A rod antenna needs a firm foot on the sensor bridge of an uncrewed boat. The bridge is an aluminium bar, 80 mm wide and 8 mm thick at this place, with a 20 mm cable hole. Take that hole's centre on the top face as datum; the antenna stands upright over it.

The antenna has an M16 x 1.5 stud, 16 mm long, with its lead coming down through the middle. Its base is 24 mm across, and the whole rod is 261 mm high and 22 mm thick. Breaking seas push it sideways with about 26 N at mid-height. The bridge can be drilled for fasteners, and nuts can be reached from below. Salt spray is constant. We make two boats a year.

Everything about this part is round, so it is turned from 6061-T6 bar and painted. It is 54 mm across, within the 80 mm bridge, and 30 mm high.

The centre is bored right through and tapped M16 x 1.5. The stud fills the upper 16 mm, and the lead drops through the rest into the bridge's cable hole.

At the foot the sea's push makes about 26 N x 0.16 m = 4 N m. Four M5 screws on a 38 mm circle carry that easily. The circle is set by the screw heads: at 8.5 mm across they clear the antenna's base by almost 3 mm and still stand inside the rim. The screws go right through 5.5 mm holes to nuts under the bridge, so none relies on a thread in aluminium.

A 1.5 mm chamfer breaks the upper rim, where paint would wear first.

CAD program (build123d, mm):

```python
"""Antenna mount."""

import math
from build123d import *

STUD_D = 16
MOUNT_D, MOUNT_H, MOUNT_PCD, RISER_CHAMFER = 54, 30, 38, 1.5
UP = (Align.CENTER, Align.CENTER, Align.MIN)


def sin(angle):
    return math.sin(math.radians(angle))


def cos(angle):
    return math.cos(math.radians(angle))


def round_about(diameter, count, start=0):
    return [(diameter / 2 * cos(start + 360 * k / count), diameter / 2 * sin(start + 360 * k / count)) for k in range(count)]


MOUNT_BOLTS = round_about(MOUNT_PCD, 4, 45)
diameter = MOUNT_D
height = MOUNT_H
bolts = MOUNT_BOLTS

with BuildPart() as pad:
    Cylinder(diameter / 2, height, align=UP)
    chamfer(pad.edges().sort_by(Axis.Z)[-1], RISER_CHAMFER)
    Hole(STUD_D / 2)
    with Locations(*bolts):
        Hole(5.5 / 2)

result = pad.part
```
